Between a force sensor's housing and a printed forearm sits one part that joins both and keeps dust out of the sensor's back. Measured from the housing's rear face, the housing offers a 59 mm bore and six M2.5 threads on a 64.6 mm circle from -10°; the forearm's neck, 65 mm outside and 57 mm inside, begins 6 mm behind, and six M3 screws enter it radially at 14 mm, at 0°, ±40°, 140°, 180° and 220°, through 8 mm sleeves that end flat at 28 mm from the axis. A 16 mm tube passes the centre, a cable grommet for a 7 mm hole and 2.5 mm wall sits at (-15, -6.4), and the joint carries 300 N and 22 N m; yearly need, 100.

Everything here is round about one axis, so I turn it from 6061 and add holes and flats afterwards.

A pilot 1.5 mm long centres it in the housing. The 72 mm flange is 6 mm thick and carries the six M2.5 screws. The moment loads the worst of them with 2 × 22 N m / (6 × 32.3 mm) = 227 N. The forearm's end wall covers part of that bolt circle, so the heads are sunk 2.7 mm deep; otherwise the neck would stand on them.

A 56.6 mm spigot, 13 mm long, enters the neck with 0.2 mm of play all round. Six flats 0.3 mm deep seat the sleeves, and 6 mm of wall behind them takes the M3 threads. The spigot's far end is closed by a 2.5 mm wall, the thickness that the grommet needs, with a 16.1 mm hole for the tube.

The model, in FreeCAD:

```python
"""Forearm flange. Also the sensor's back cover.

z runs toward the forearm from the sensor's front face; the housing's rear face lies at z = 32."""

import FreeCAD as App
import Part
from FreeCAD import Vector
from math import cos, radians, sin

CLEARANCE = {2: 2.4, 2.5: 2.9, 3: 3.4, 4: 4.5, 6: 6.6}
SLIP = 0.04
LEAD_IN = 0.3
NECK_X = 38  # the neck begins there
NECK_SCREW_X = 46
NECK_SCREW_ANGLES = (-40, 0, 40, 140, 180, 220)
SLEEVE_FLAT = 0.3
FLANGE_D, SPIGOT_D, SPIGOT_BORE, SPIGOT_L, FLANGE_PILOT = 72, 56.6, 44, 13, 1.5
RING_L = 32
RING_BORE = 59
RIM_BOLT_R = 32.3
TUBE_D = 16
BACK_WALL = 2.5
GROMMET_AT = (-15, -6.4)
GROMMET = (7, 10, 1.5)

Z = Vector(0, 0, 1)


def polar(radius, angle):
    return radius * cos(radians(angle)), radius * sin(radians(angle))


def circle_of(radius, count, start=0):
    return [polar(radius, start + 360 * k / count) for k in range(count)]


def turned(profile):
    """The half section of a turned piece from (diameter, z) or (diameter, z, chamfer)."""
    points = []
    for i, (d, z, *edge) in enumerate(profile):
        corner = Vector(d / 2, 0, z)
        if not edge:
            points.append(corner)
            continue
        for neighbour in (profile[i - 1], profile[(i + 1) % len(profile)]):
            along = Vector(neighbour[0] / 2, 0, neighbour[1]) - corner
            along.normalize()
            points.append(corner + along * edge[0])
    return Part.Face(Part.makePolygon(points + [points[0]]))


def sleeve_flats(d, angles):
    """What the flats take off a spigot of that diameter."""
    flat = Part.makeBox(SLEEVE_FLAT + 1, 16, SPIGOT_L, Vector(d / 2 - SLEEVE_FLAT, -8, NECK_X))
    return [flat.rotated(Vector(0, 0, 0), Z, a) for a in angles]


SPIGOT_END = NECK_X + SPIGOT_L
FLANGE_PROFILE = [(SPIGOT_BORE, RING_L - FLANGE_PILOT, LEAD_IN), (RING_BORE - SLIP, RING_L - FLANGE_PILOT, LEAD_IN), (RING_BORE - SLIP, RING_L),
                  (FLANGE_D, RING_L, LEAD_IN), (FLANGE_D, NECK_X, 0.5), (SPIGOT_D, NECK_X), (SPIGOT_D, SPIGOT_END, 1), (TUBE_D + 0.1, SPIGOT_END, LEAD_IN),
                  (TUBE_D + 0.1, SPIGOT_END - BACK_WALL, LEAD_IN), (SPIGOT_BORE, SPIGOT_END - BACK_WALL)]
FLANGE_BOLTS = circle_of(RIM_BOLT_R, 6, -10)
RIM_WELL = (5, 2.7)  # DIN 974 counterbore of an M2.5 cap screw

flange = turned(FLANGE_PROFILE).revolve(Vector(0, 0, 0), Z, 360)

for x, y in FLANGE_BOLTS:
    top = Vector(x, y, NECK_X)
    flange = flange.cut(Part.makeCylinder(RIM_WELL[0] / 2, RIM_WELL[1], top, -Z))
    flange = flange.cut(Part.makeCylinder(CLEARANCE[2.5] / 2, 10, top, -Z))

for flat in sleeve_flats(SPIGOT_D, NECK_SCREW_ANGLES):
    flange = flange.cut(flat)

for a in NECK_SCREW_ANGLES:
    start = Vector(*polar(SPIGOT_D / 2, a), NECK_SCREW_X)
    inward = Vector(*polar(-1, a), 0)
    flange = flange.cut(Part.makeCylinder(1.5, 8, start, inward))  # M3

flange = flange.cut(Part.makeCylinder(GROMMET[0] / 2, BACK_WALL + 2, Vector(*GROMMET_AT, SPIGOT_END - BACK_WALL - 1)))

result = flange
Part.show(result)
```
